A crane's track motor must be held out beyond the end of its track frame, and this part holds it. From the sprocket's axis, the frame's 6 mm side wall ends 195 mm away and spans 130 mm below to 60 mm above. Six 11 mm holes go through that wall, in two rows 220 and 285 mm from the axis along the frame, each with holes 100 and 38 mm below the axis and 24 mm above it. The motor's body is 130 mm across and passes through; its flange has six M12 threads on a 165 mm circle. The sprocket runs 95 mm from the part's flange face, inside a belt whose inner face is 153 mm from the axis. The belt pulls toward the frame with up to 20 kN, and the motor's torque reaches 1,250 N m. A level rib, 15 mm thick and 55 mm high, will be welded along the part's back, from beside the motor onto the frame. It works in mud and water, 400 a year.

Torque is the easy part: 1,250 / (6 × 0.0825) = 2.5 kN on each bolt. The belt's pull is harder, because it acts about 100 mm to one side and bends the plate. At the frame's end a 12 mm plate 156 mm high would see 2 kN m on 3.7 cm³, some 540 MPa. With the rib the section grows to 17 cm³, the pull's lever to 111 mm, and the stress falls to about 130 MPa, so 12 mm S355 is enough.

The outline is a belt round a 112 mm radius at the motor and two small corners on the frame. It stays 41 mm inside the track's belt, and laps the frame wall by 90 mm for the welds. Left open, three of the wall's 11 mm holes would break those seams: the plate's rear edge crosses the middle of two, and the third lies under 2 mm below its lower edge. The frame's designer is therefore asked to have these three filled with weld through the wall's full 6 mm, and ground flush before the plate goes on: the two at 285 mm that lie 38 mm below and 24 mm above the axis, and the one at 220 mm that lies 100 mm below it. The model below has only the plate. The body's hole is 131 mm, half a millimetre clear all round, and locates the motor closely enough while the screws go in. The six holes are 13.5 mm. One laser-cut profile does it all.

CAD program (CadQuery, mm):

```python
"""Drive plate, drawn from the side: the sprocket's axis is at (1195, 250), the frame lies toward smaller x, and y points up."""

import math
import cadquery as cq

CLEAR = {5: 5.5, 6: 6.6, 8: 9, 10: 11, 12: 13.5, 16: 17.5, 20: 22}  # clearance holes
TRACK_FLOOR = 97  # height of the belt's inner face along its lower run
SPROCKET_R = 153
SPROCKET = (1195, TRACK_FLOOR + SPROCKET_R)
DRIVE_PLATE_T = 12
DRIVE_BODY_D = 130
DRIVE_PCD = 165


def polar(r, degrees, about=(0, 0)):
    return about[0] + r * math.cos(math.radians(degrees)), about[1] + r * math.sin(math.radians(degrees))


def ring_of(pcd, count, start=0, about=(0, 0)):
    return [polar(pcd / 2, start + 360 * k / count, about) for k in range(count)]


def lobed(circles):
    """The outline of a belt laid anticlockwise round (x, y, r)."""
    ways = [math.degrees(math.atan2(b[1] - a[1], b[0] - a[0]) - math.asin((b[2] - a[2]) / math.dist(a[:2], b[:2]))) for a, b in zip(circles, circles[1:] + circles[:1])]
    outline = cq.Workplane("XY")
    for i, ((x, y, r), coming, going) in enumerate(zip(circles, ways[-1:] + ways[:-1], ways)):
        turn = (going - coming) % 360
        start, middle, end = (polar(r, coming - 90 + turn * f, (x, y)) for f in (0, 0.5, 1))
        outline = outline.lineTo(*start) if i else outline.moveTo(*start)
        outline = outline.threePointArc(middle, end)
    return outline.close()


plate = (
    lobed([(920, 172, 10), (*SPROCKET, 112), (920, 278, 10)])
    .pushPoints([SPROCKET])
    .circle((DRIVE_BODY_D + 1) / 2)
    .pushPoints(ring_of(DRIVE_PCD, 6, 0, SPROCKET))
    .circle(CLEAR[12] / 2)
    .extrude(DRIVE_PLATE_T)
)

result = plate
```
